In a robot's forearm, this part joins the roll bearing to the reducer behind it. Measure along the roll axis from the bearing's elbow-side face.

- Crossed roller bearing, 50 × 80 × 13: its outer ring is held here, and carries 250 N m of tilt in work, up to 610 N m in a crash.
- A retaining plate presses that ring from the elbow side. It has eight M4 threads at (±38.5, ±26) and (±26, ±38.5).
- The reducer's flange, Ø84, faces the bearing at 38.5. Twelve M3 screws on Ø74 pass through its 7 mm into threads behind. Its Ø64 nose reaches 10 mm toward the bearing.
- A Ø58 coupling turns inside.
- The forearm leaves 100 × 87 mm, but at 19.5 a dowel boss on one side comes within 44 mm of the axis.
- Before the forearm goes on, a driver must pass along the axis to screw heads, Ø10, at (±45, ±36).
- Three a year.

Bearing and reducer must share one axis, so the part is turned from 6061-T6 with the Ø80.02 seat and the Ø64 pilot in one chucking. The seat is 12.8 mm deep. The 13 mm ring therefore stands 0.2 mm proud, and the retainer clamps the ring before it meets the housing.

The reducer's screws lie on Ø74, behind the bearing. Their heads go into twelve Ø5.8 pockets in the seat's floor, and the bearing then covers them. An M3 × 35 reaches 10 mm into the threads beyond the flange.

At the bearing end, a 16 mm flange takes the eight retainer screws. It is 86 mm square, which fits the 87 mm room, and its corners are turned to Ø103. The elbow's screw heads begin 52.6 mm from the axis, so a driver passes the 51.5 mm corners. The Ø64 bore leaves 3 mm round the coupling.

The model, in CadQuery:

```python
"""Roll bearing housing. Piloted on the reducer's nose, and screwed through the reducer's flange into the threads behind. The bearing's elbow-side face is at z = 17.5, and z runs toward the reducer"""

import cadquery as cq

JOURNAL = 0.02
CLEAR = {3: 3.4, 4: 4.5, 5: 5.5, 6: 6.6, 8: 9, 10: 11, 12: 13.5}
HEAD = {3: 5.5, 4: 7, 5: 8.5, 6: 10, 8: 13, 10: 16, 12: 18}
U17 = dict(od=84, ft=7, pcd=74, body=64, out=20)
UNIT_SCREWS = 12
J4_BEARING, J4_BEARING_Z, J4_OUT_Z, J4_RELIEF_D, CLAMP_GAP = (50, 80, 13), 17.5, 43, 70, 0.2  # what clamps a bearing's ring stands so far off its own seat
ROOT_W = 86
ROOT_D = 103
ROOT_T = 16
ROOT_HEAD_Z = 38
RETAINER_SCREWS = (77, 52)
LEAD_IN = 0.5


def level(z):
    return cq.Workplane("XY", origin=(0, 0, z))


def disc(d, z0, z1):
    """A round boss from z0 to z1."""
    return level(z0).circle(d / 2).extrude(z1 - z0)


def flange_holes(d, z0, z1):
    """Round holes on the reducer's bolt circle, from z0 to z1."""
    return level(z0).polarArray(U17["pcd"] / 2, 0, 360, UNIT_SCREWS).circle(d / 2).extrude(z1 - z0)


J4_RING_TOP = J4_BEARING_Z + J4_BEARING[2]

mouth, back, seat = J4_BEARING_Z + CLAMP_GAP, J4_OUT_Z + U17["out"] - U17["ft"], J4_BEARING[1] + JOURNAL

# Fits into the forearm's root, and lets a driver past to the elbow's screws.
root = level(mouth).rect(ROOT_W, ROOT_W).extrude(ROOT_T).intersect(disc(ROOT_D, mouth, mouth + ROOT_T))

housing = (
    root.union(disc(U17["od"], mouth, back))
    .cut(disc(seat, mouth, J4_RING_TOP))
    .cut(disc(J4_RELIEF_D, mouth, J4_RING_TOP + 1))
    .cut(disc(U17["body"], mouth, back))
)

# The chamfers at the mouths of the bores
housing = housing.faces("<Z").edges("%CIRCLE").edges(cq.selectors.RadiusNthSelector(0)).chamfer(LEAD_IN)
housing = housing.faces(">Z").edges("%CIRCLE").edges(cq.selectors.RadiusNthSelector(0)).chamfer(LEAD_IN)

housing = housing.cut(flange_holes(HEAD[3] + 0.3, J4_RING_TOP, ROOT_HEAD_Z))
housing = housing.cut(flange_holes(CLEAR[3], ROOT_HEAD_Z, back))
for dx, dy in (RETAINER_SCREWS, RETAINER_SCREWS[::-1]):
    housing = housing.cut(level(mouth).rarray(dx, dy, 2, 2).circle(CLEAR[4] / 2).extrude(ROOT_T))

result = housing
```
